A gearmotor pushes a sprung block down by 50 mm through a crank and roller. Datum is the end of the motor's 12 mm shaft, with z toward the motor. The shaft has a 4 mm key, 16 mm long, that begins 1 mm from the end. The motor gives 10 N m, 18 at peak, at 20 rpm.

The roller is a bought cam follower, 16 mm across, on the side away from the motor. Its 6 mm stud is 16 mm long, threaded over the last 8 mm, and takes a 3 mm nut. The motor's bracket is at z = 19. The block's side passes at z = -3.

Two inductive sensors, 12 mm across, range 4 mm, sit at z = 8, 34.5 mm above and below the shaft's axis, and must see the crank at its dead centres. Quantity: 300 a year.

A 50 mm stroke needs a throw of 25 mm. Everything lies in one plane, so the crank is laser-cut from 12 mm S235, then reamed, keywayed and tapped. At 12 mm the stud passes through with its nut and ends 3 mm short of the bracket.

The hub is 26 mm across and the arm 16 mm wide, with 6 mm fillets between. At 18 N m the roller carries 720 N, which bends the arm at the hub with about 17 MPa and, as the roller stands to one side, twists it with about as much. The key is the harder case: 3,000 N on some 9 mm of its straight flank, which stands 1.5 mm out of the shaft, is about 222 MPa. That is below the yield of 235 MPa, but it leaves very little for shocks.

The arm's round tip reaches 33 mm, which leaves each sensor a gap of 1.5 mm, so no separate flag is needed. The keyway lies opposite the arm, and an M5 set screw square to it keeps the crank on the shaft.

The part in CadQuery (millimetres):

```python
"""Pin crank. The keyway points to +x, the roller's stud lies opposite, and the set screw square to both."""

import cadquery as cq

LEAD_IN = 0.5
PIN_ROLLER = (16, 11, 6)
PIN_STROKE = 50
PIN_CRANK = (26, 16, 12)
PIN_SHAFT = 12
PIN_KEY = (4, 16)

PIN_KEY_TOP = PIN_SHAFT / 2 + 1.8


def pin_crank_blank():
    hub, tip, thick = PIN_CRANK
    throw = PIN_STROKE / 2
    arm = cq.Workplane("XY").center(-throw / 2, 0).slot2D(throw + tip, tip).extrude(thick)
    return (
        cq.Workplane("XY")
        .circle(hub / 2)
        .extrude(thick)
        .union(arm)
        .edges("|Z")
        .edges(cq.selectors.BoxSelector((-hub / 2, -tip, 0), (-tip / 2, tip, thick)))
        .fillet(6)
        .faces(">Z")
        .workplane(origin=(0, 0, 0))
        .hole(PIN_SHAFT)
        .edges(cq.selectors.NearestToPointSelector((0, 0, thick)))
        .chamfer(LEAD_IN)
        .faces(">Z")
        .workplane(origin=(0, 0, 0))
        .pushPoints([(-throw, 0)])
        .hole(PIN_ROLLER[2])
    )


hub, tip, thick = PIN_CRANK
keyway = cq.Workplane("XY").box(PIN_KEY_TOP, PIN_KEY[0], thick, centered=(False, True, False))
set_screw = cq.Workplane("XZ", origin=(0, 0, thick / 2)).circle(5 / 2).extrude(-hub)

result = pin_crank_blank().cut(keyway).cut(set_screw)
```
